Keep rain out of a drone's radio box where its cooling fan breathes.
- Datum: the fan's axis on the outer face of the rear wall, which is upright and 1 mm thick.
- Inside the wall sits a 40 x 40 x 10 mm fan with screw holes on a 32 mm square. It sucks air in through five slots within a 37.4 mm circle, about 720 mm² in all.
- The fan's tapping screws, 2.9 x 19 mm, come from inside through fan and wall and should end in this piece.
- Antenna sockets with 14 mm washers stand at 62 mm to either side, 7 mm above the axis, and need room for a spanner.
- The lid's underside is 49.5 mm above the axis.
- Rain falls and is blown by rotors and wind. Loads are negligible. 120 a year.

Air should come from below, where rain doesn't fall. So the hood is a shallow box open toward the wall and at the bottom, closed everywhere else.

It is 56 mm wide, which covers the slots and leaves 27 mm to each socket's washer. It stands 13 mm off the wall. With 1 mm walls the mouth below is 54 x 12 mm, or 650 mm², close to the slots' own 720. Between and beside the two lower screw bosses about 490 mm² remain, so the airflow needs a test. The lower edge hangs 26 mm below the axis, under the lowest slot. The roof slopes from 32 mm at the wall to 20 mm at the front and sheds water.

Four 6.4 mm bosses inside take the fan's own screws. Each screw has 8 mm left after fan and wall, and the 2.3 mm pilot is 10 deep. So four screws hold both parts, and none shows outside. Printing in PA12 makes shell and bosses in one piece; its edge is bedded in sealant.

CAD program (FreeCAD, mm):

```python
"""Fan hood. It lies with its open back on z = 0, the wall's outer face; y is up on the drone."""

import math

import FreeCAD as App
import Part
from FreeCAD import Vector

TAPPING_PILOT = 2.3
FAN_HOLES = 32
HOOD_W = 56
HOOD_H = 52
HOOD_DEEP = 13
HOOD_WALL = 1
HOOD_ROOF = 6
HOOD_BOSS = 6.4


def prism(points, width):
    """A (y, z) profile extruded along x, centred on x = 0."""
    corners = [Vector(-width / 2, y, z) for y, z in points]
    face = Part.Face(Part.makePolygon(corners + corners[:1]))
    return face.extrude(Vector(width, 0, 0))


low, high, inside = -HOOD_H / 2, HOOD_H / 2, HOOD_DEEP - HOOD_WALL

# open below and toward the wall; its origin is on the fan's axis
hood = prism([(low, 0), (high + HOOD_ROOF, 0), (high - HOOD_ROOF, HOOD_DEEP), (low, HOOD_DEEP)], HOOD_W)
slope = 2 * HOOD_ROOF / HOOD_DEEP
roof = high + HOOD_ROOF - HOOD_WALL * math.hypot(1, slope)  # the sloping roof's inner face at z = 0
cavity = prism([(low, 0), (roof, 0), (roof - slope * inside, inside), (low, inside)], HOOD_W - 2 * HOOD_WALL)
hood = hood.cut(cavity)

# bosses for the fan's screws
spots = [Vector(x, y, 0) for x in (-FAN_HOLES / 2, FAN_HOLES / 2) for y in (-FAN_HOLES / 2, FAN_HOLES / 2)]
hood = hood.fuse([Part.makeCylinder(HOOD_BOSS / 2, inside, p) for p in spots]).removeSplitter()
hood = hood.cut([Part.makeCylinder(TAPPING_PILOT / 2, inside - 2, p) for p in spots])

result = hood
Part.show(result)
```
